When a robot's encoders have lost their count, a fitter brings each main axis back to zero by eye. Pairs of small marks, one on each side of a joint, show him where that is. One design serves all six places.

- Each mark sits on a flat, painted pad, at least 11 × 30 mm, with two M2.5 threads 16 mm apart along the joint's direction of motion.
- The middles of a pair are at least 12 mm apart across the joint, and the two must never touch.
- The smallest radius at which a pair is read is 79 mm; the reading should be good to half a degree.
- It must stay legible under dust and wiping with oily rags.
- 1,800 a year.

Half a degree at a radius of 79 mm is 0.7 mm, so the line must be finer than that. It is 0.6 mm wide and engraved 0.3 mm deep, which wiping can't remove as it would a print.

The mark is a plate of 10 × 24 × 1 mm. At 10 mm wide, two of them on 12 mm centres leave 2 mm between their edges. The line runs 9 mm across the width, so the two lines of a pair nearly meet and any offset shows.

Two 2.9 mm holes stand 8 mm to either side of the line. The screws' heads, 4.7 mm across, leave it free.

Bare 6061 aluminium stands out from the paint and doesn't rust. The laser engraves the line and cuts holes and outline in the same clamping, so the line keeps its place between the holes.

CAD program (FreeCAD, mm):

```python
"""Zero mark. The ticks of two marks line up at an axis's zero."""

import FreeCAD as App
import Part
from FreeCAD import Vector

CLEAR = {2.5: 2.9, 3: 3.4, 4: 4.5, 5: 5.5, 6: 6.6, 8: 9, 10: 11, 14: 15.5, 16: 18}


def plate(width, height, corner, thickness, holes):
    """A flat lid on z = 0 with its holes."""
    piece = Part.makeBox(width, height, thickness, Vector(-width / 2, -height / 2, 0))
    upright = [e for e in piece.Edges if e.BoundBox.ZLength > thickness / 2]
    return piece.makeFillet(corner, upright).cut(holes)


MARK = (10, 24, 1)
MARK_SCREWS = (-8, 8)
MARK_HOLES = [Part.makeCylinder(CLEAR[2.5] / 2, MARK[2] + 2, Vector(0, y, -1)) for y in MARK_SCREWS]
TICK = (MARK[0] - 1, 0.6, 0.3)

mark = plate(*MARK[:2], 1, MARK[2], MARK_HOLES)
tick = Part.makeBox(TICK[0], TICK[1], TICK[2] + 1, Vector(-TICK[0] / 2, -TICK[1] / 2, MARK[2] - TICK[2]))

result = mark.cut(tick)
Part.show(result)
```
